This housing joins a robot's last two drives, whose axes cross at its centre: pitch along y, tool roll along z. The pitch drive's output hub, Ø68, spans y = −45 to −31.5 and has four M3 threads at x = ±5, y = −34.7, entered from above and below. A ring on the seam needs a Ø73 seat at y = −52. The forearm next to it is Ø76, and its neck, Ø69.4, stands inside the stub up to y = −46.5. The roll drive comes from below. Its Ø74 flange bears upward at z = −40.5 and has five M3 threads on a 68 mm circle, at −30, 30, 90, 150 and 210° from +x. Above that it is Ø62, with boards to z = 33 and a bracket for its wires up to z = 56. A Ø78.8 lid turns below z = −55. A cap snaps in from above: hooks 15 mm long with 0.6 mm barbs, for a Ø75 bore. Peak torque is 37 N m in pitch and 70 across it. Yearly need: 400.

Two barrels that cross suit a sand casting in A356 that is then machined all over inside. The body is 82 mm across and the stub 76 mm, to match the forearm.

The main bore is 75 mm, which leaves a 3.5 mm wall. On the stub's side it stops at a flat, so that thick metal stays there for the four M3 screws into the hub. At 37 N m each takes 37 / (4 × 0.034) = 272 N. The 70 N m tilt the hub in its seat, 13.5 mm long. The screws' counterbores, 6.4 mm wide, let a key in from the open ends.

A ledge 6 mm thick carries the roll drive from above, and its five holes leave out the place where the stub enters. Below it the mouth widens to 79.6 mm for the turning lid, where the wall is down to 1.2 mm. A groove of 76.6 mm near the top catches the cap's barbs.

Most of the outside stays as cast, and sand can leave it 0.7 mm off the bores. Left so at the ends, the 1.2 mm at the mouth could shrink to 0.5, and the 1.5 mm round the ring's seat to 0.8. The casting therefore has 1.5 mm of stock on the outside of both ends, below z = −50 and beyond y = −49, of which at least 0.8 mm is left to cut. Each end is turned, to 82 and 76 mm, in one clamping with the bore inside it, so that both walls keep their thickness. Where the turning stops, a step of up to 0.7 mm can remain, which is filled and sanded before painting. The model draws the finished part, without the stock.

The model, in build123d:

```python
"""Wrist."""

import math
from collections import namedtuple
from build123d import *

STUB_D = 76
WRIST_D = 82
J5_Y = -59
J6_Z = -34.5
BAND_T = 1.5
SEAM = 0.3
RING_Y, RING_W = -56, 4
RING_GAP, RING_PILOT, RING_PILOT_L = 0.5, 73, 1.5
WRIST_LOW = -59.5
WRIST_TOP = 57
WRIST_BLEND = 8
LID_D = 78.8
NECK_L = 13
NECK_SCREW_Z = 6.5
COLLAR_T = 1
NECK_PLAY = 0.08
LEAD_IN = 0.4
STUB_BORE, STUB_SEAT, STUB_WINDOW, STUB_NECK_D, STUB_NECK_L, STUB_SCREW_Z = 70.4, 68, 64, 69.4, 12.5, 7.5
WRIST_BORE, WRIST_FLAT, WRIST_CORNER, WRIST_LUG, LEDGE_T, LEDGE_PCD = 75, -31.7, 11, 38.5, 6, 68
LUG_SCREW_X, LUG_SCREW_Y, LUG_SCREW_Z = 5, -34.7, 36.7
HOOK_L = 15
BARB = 0.6
BARB_L = 2.5
PITCH = {2: 0.4, 2.5: 0.45, 3: 0.5, 4: 0.7, 5: 0.8, 6: 1, 8: 0.5, 10: 0.75, 12: 1, 16: 1}  # fine from M8 on, for sockets
CLEARANCE = {2: 2.4, 2.5: 2.7, 3: 3.4, 4: 4.5, 5: 5.5}
HEAD_D = {2: 3.8, 2.5: 4.5, 3: 5.5, 4: 7, 5: 8.5}
LENGTHS = (3, 4, 5, 6, 8, 10, 12, 16, 20, 25, 30, 35, 40, 45, 50)
Holes = namedtuple("Holes", "places d depth tap through sink bore lead ream", defaults=(False, True, 0, None, 0, False))
Thread = namedtuple("Thread", "d low high")
FINE_PITCH = 0.5


def longest(room):
    return max(length for length in LENGTHS if length <= room)


def polar(r, angle, z=0):
    return Vector(r * math.cos(math.radians(angle)), r * math.sin(math.radians(angle)), z)


def facing(at, way, x=None):
    return Plane(at, x_dir=x, z_dir=way).location


STANDOFF_L = 6
Board = namedtuple("Board", "d flat hole posts sockets")
SMALL_BOARD = Board(60, 15, 13, [polar(21, a) for a in (62, 180, 298)],  # the sockets J1 and J2 carry supply and control, in and out; with ten ways and eight, neither takes the other's plug
                    dict(J1=(-8.7, -16.75), J2=(-18.8, -10.5), J5=(-8, 15.5), J6=(11, -4), J7=(7, -11.5)))
SPLINE_Z, BALL_W, LIP_T, WASHER_T, WINDING_GAP, SEAT_SPIGOT = -2, 4, 0.8, 0.8, 0.8, 1.2
TUBE_SEAL_W = 3
CAM_PILOT_L = 1.5
CODE_T = 1.5
CODE_GAP = 0.4
CODE_WEB = 0.8
CHIP_T = 0.8
READER_T = 1
TRACK_W, TRACK_GAP = 3, 1.5  # each magnetic track is as wide as the chip that reads it
Gear = namedtuple("Gear", "name size d w pcd count screw teeth_d length boss_d boss_t out_pcd out_count out_screw rated peak")
Motor = namedtuple("Motor", "d stack length gap_d bore rim torque")
Bearing = namedtuple("Bearing", "bore d w")
Brake = namedtuple("Brake", "d length screw torque")
Ring = namedtuple("Ring", "d pcd count screw")
Spigot = namedtuple("Spigot", "d screw angles pin_angle")
Dowel = namedtuple("Dowel", "d length")
BALLS = {bore: Bearing(bore, d, BALL_W) for bore, d in ((15, 21), (17, 23), (20, 27), (25, 32), (30, 37))}


class Drive:
    """One size of joint drive. z runs toward the output, from the face where gear housing and motor housing meet."""

    def __init__(self, size, **sizes):
        self.size = size
        self.__dict__.update(sizes)
        gear, motor = self.gear, self.motor
        self.banded = self.skin is not None
        self.neck_d = self.skin - 2 * (BAND_T + SEAM) if self.banded else STUB_NECK_D
        self.neck_l, self.screw_z = (NECK_L, NECK_SCREW_Z) if self.banded else (STUB_NECK_L, STUB_SCREW_Z)
        self.spigot_d = self.spigot.d - NECK_PLAY
        self.sandwiched = gear.d > self.body.pcd  # the tie screws pass through the circular spline, and clamp it between the housings
        self.spline_top = SPLINE_Z + gear.w
        self.spline_screw_l = longest(gear.w + 2 * gear.screw)
        self.cup_face = SPLINE_Z + gear.length
        self.cup_seat = self.cup_face - gear.boss_t - self.tube_flange
        self.roller_z = self.cup_face + self.race_t
        self.roller_top = self.roller_z + self.roller.w
        self.nose_top = self.roller_top - 1
        self.nose_angle = 90 + 180 / self.nose.count
        self.clamp_top = self.roller_top + self.clamp_t
        self.hub_z = self.clamp_top + (self.nose.screw + 1 if self.banded else 0.5)
        self.hub_top = self.hub_z + self.hub_t
        self.land_d = self.roller.bore + 5
        self.wall_z = SPLINE_Z - self.wall
        self.overhang = (motor.length - motor.stack) / 2
        self.stack_top = self.wall_z - WINDING_GAP - self.overhang
        self.stack_z = self.stack_top - motor.stack
        self.seat_top = self.stack_z - self.overhang - WINDING_GAP
        self.motor_end = self.seat_top - SEAT_SPIGOT
        self.seat_z = self.motor_end - self.seat_t
        self.front_ball_z = SPLINE_Z - 1 - BALL_W
        self.rear_ball_z = self.seat_z + LIP_T + WASHER_T
        self.brake_z = self.seat_z - self.brake.length
        self.brake_pcd = self.brake.d - HEAD_D[self.brake.screw] - 1.5
        self.shaft_z = self.brake_z - CODE_GAP
        self.code_z = self.shaft_z - CODE_T - (CODE_WEB + CODE_GAP if self.tube_ball else 0)
        self.reader_z = self.code_z - CODE_GAP - CHIP_T - READER_T
        self.cover_z = self.reader_z - self.cover_t
        self.tie_z = self.seat_z - 1
        self.tie_face = self.spline_top if self.sandwiched else 0
        self.tie_length = min(length for length in LENGTHS if length >= self.tie_face - self.tie_z + 1.5 * self.body.screw)
        self.board_z = self.cover_z - STANDOFF_L
        self.shaft_bore = self.tube + 0.5
        self.shaft_end = self.ball.bore - 0.5
        self.shaft_flats = self.shaft_end - 1.3
        self.shaft_top = self.front_ball_z + BALL_W
        self.cam_top = self.spline_top - 0.3
        self.cam_screw_l = longest(self.cam_top - self.shaft_top + 2.2 * self.cam_screw)
        self.tube_seal_z = self.shaft_top - CAM_PILOT_L - 0.2 - TUBE_SEAL_W
        self.shaft_thread = Thread(self.tube + 3, self.shaft_z, self.shaft_z + 5 * FINE_PITCH)
        self.tube_z = self.reader_z - BALL_W + CODE_WEB if self.tube_ball else self.code_z - 0.2
        self.tube_thread = Thread(self.tube - 1, self.tube_z, self.tube_z + 7 * FINE_PITCH) if self.tube_ball else None
        self.reader_bore = self.tube_ball.bore + 3 if self.tube_ball else self.tube + 7
        self.output_track = (self.reader_bore + TRACK_W) / 2
        self.motor_track = self.output_track + (TRACK_W + TRACK_GAP if self.tube_ball else 0)
        self.reader_pcd = 2 * self.motor_track + TRACK_W + 6
        self.lead_r = round((motor.d / 2 - motor.rim + motor.gap_d / 2 + 1.3) / 2, 1)


WRIST_DRIVE = dict(skin=None, spigot=Spigot(62, 3, (15, 45, 75), 90), nose=Ring(52, 46, 6, 2), body=Ring(61, 56.2, 6, 2.5), motor=Motor(50, 8, 16, 35, 26, 1.6, 0.25),
                   roller=Bearing(25, 41, 8), front_ball=BALLS[25], ball=BALLS[15], tube_ball=None, brake=Brake(37, 9, 2, 0.16),
                   tube=10, tube_bore=8.4, tube_flange=1, tube_seal_d=14, cam_screw=2, race_t=2, clamp_t=3, seal_d=36, hub_t=4, wall=5, seat_t=2,
                   cover_d=50.5, cover_t=3.2, cover_edge=1.5, lead_d=3, dowel=Dowel(2, 18), neck_screw_l=8, board=SMALL_BOARD)
D14 = Drive(14, gear=Gear("14", 14, 50, 4.5, 44, 6, 3, 35.6, 12, 23, 1.7, 17.5, 8, 3, 5.4, 19), **WRIST_DRIVE)
D14_17 = Drive(14, gear=Gear("17 short", 17, 60, 5, 54, 3, 3, 43.2, 12, 23, 1.7, 17.5, 8, 3, 16, 37), **WRIST_DRIVE)


def half_section(*corners):
    """The sketch of a turned piece, from corners (diameter, z) or (diameter, z, chamfer)."""
    spots, points = [Vector(c[0] / 2, c[1]) for c in corners], []
    for k, (corner, spot) in enumerate(zip(corners, spots)):
        beside = (spots[k - 1], spots[(k + 1) % len(spots)])
        points += [spot + (other - spot).normalized() * corner[2] for other in beside] if len(corner) > 2 else [spot]
    with BuildSketch(Plane.XZ) as sketch:
        with BuildLine():
            Polyline(*points, close=True)
        make_face()
    return sketch.sketch


def rod(d, low, high, at=(0, 0, 0)):
    return Solid.make_cylinder(d / 2, high - low, Plane(Vector(at) + (0, 0, low)))


def drill(*sets):
    """Cuts sets of holes in the part that is being built. A blind thread has its pilot hole below it."""
    for holes in sets:
        mouth = [(holes.d, holes.lead)]
        if holes.sink:
            mouth = [(holes.sink + 1, 0.5), (holes.d, (holes.d - holes.sink) / 2)]
        if holes.bore:
            mouth = [holes.bore, (holes.bore[0], 0), (holes.d, 0)]
        foot = [(holes.d, -holes.depth)]
        if holes.tap and not holes.through:
            pitch = PITCH[holes.d]
            foot += [(holes.d - pitch, -holes.depth), (holes.d - pitch, -holes.depth - 2 * pitch)]
        cutter = Solid.revolve(half_section((0, mouth[0][1]), *mouth, *foot, (0, foot[-1][1])).face(), 360, Axis.Z)
        add([cutter.moved(place) for place in holes.places], mode=Mode.SUBTRACT)


Port = namedtuple("Port", "drive housed driven")
J5 = Port(D14_17, facing((0, J5_Y, 0), (0, 1, 0), (0, 0, 1)), facing((0, J5_Y, 0), (0, 1, 0), (0, 0, 1)))
LEDGE_Z = J6_Z - LEDGE_T
STUB_END = RING_Y + RING_W
STUB_RIM = STUB_NECK_L + COLLAR_T + RING_GAP
LID_ROOM_D, LID_ROOM_TOP = LID_D + 0.8, WRIST_LOW + 5
GROOVE_D, GROOVE_Z, GROOVE_W = WRIST_BORE + 2 * BARB + 0.4, WRIST_TOP - HOOK_L - 0.5, BARB_L + 0.5
LUG_PLACES = [facing((x, LUG_SCREW_Y, way * LUG_SCREW_Z), (0, 0, way)) for way in (1, -1) for x in (-LUG_SCREW_X, LUG_SCREW_X)]
LEDGE_PLACES = [Pos(polar(LEDGE_PCD / 2, angle, J6_Z)) for angle in (-30, 30, 90, 150, 210)]
WRIST_HOLES = dict(
    lugs=Holes(LUG_PLACES, CLEARANCE[3], 4, bore=(6.4, 23)),
    ledge=Holes(LEDGE_PLACES, CLEARANCE[3], LEDGE_T))


def wrist_skin(stock=0):
    with BuildPart() as tee:
        add(rod(WRIST_D, WRIST_LOW - stock, WRIST_TOP + stock).rotate(Axis.Z, 90))
        add(rod(STUB_D, 0, stock - STUB_END).moved(facing((0, 0, 0), (0, -1, 0), (0, 0, -1))))
        fillet([edge for edge in tee.edges() if edge.geom_type not in (GeomType.LINE, GeomType.CIRCLE)], WRIST_BLEND)
    return tee.part


def wrist_room(z):
    with BuildSketch(Plane.XY.offset(z)) as sketch:
        Circle(WRIST_BORE / 2)
        with Locations((0, WRIST_FLAT)):
            Rectangle(WRIST_D, WRIST_D, align=(Align.CENTER, Align.MAX), mode=Mode.SUBTRACT)
        fillet(sketch.vertices().group_by(Axis.Y)[0], WRIST_CORNER)
    return sketch.sketch


with BuildPart() as wrist:
    add(wrist_skin())  # as finished: the casting has 1.5 more on the radius below z = -50 and beyond y = -49, to be turned off
    extrude(wrist_room(J6_Z), WRIST_LUG - J6_Z, mode=Mode.SUBTRACT)
    add(rod(WRIST_BORE, WRIST_LUG, WRIST_TOP), mode=Mode.SUBTRACT)
    add(rod(GROOVE_D, GROOVE_Z, GROOVE_Z + GROOVE_W), mode=Mode.SUBTRACT)
    revolve(half_section((0, WRIST_LOW), (LID_ROOM_D, WRIST_LOW), (LID_ROOM_D, LID_ROOM_TOP), (WRIST_BORE, LID_ROOM_TOP), (WRIST_BORE, LEDGE_Z),
                         (D14.spigot.d, LEDGE_Z, LEAD_IN), (D14.spigot.d, J6_Z), (0, J6_Z)), Axis.Z, mode=Mode.SUBTRACT)
    add(rod(RING_PILOT, 0, STUB_END - J5_Y + RING_PILOT_L + SEAM).moved(J5.driven), mode=Mode.SUBTRACT)
    add(rod(STUB_BORE, 0, STUB_RIM).moved(J5.driven), mode=Mode.SUBTRACT)
    add(rod(STUB_SEAT, 0, D14.hub_top).moved(J5.driven), mode=Mode.SUBTRACT)
    add(rod(STUB_WINDOW, 0, -J5_Y).moved(J5.driven), mode=Mode.SUBTRACT)
    drill(*WRIST_HOLES.values())

result = wrist.part
```
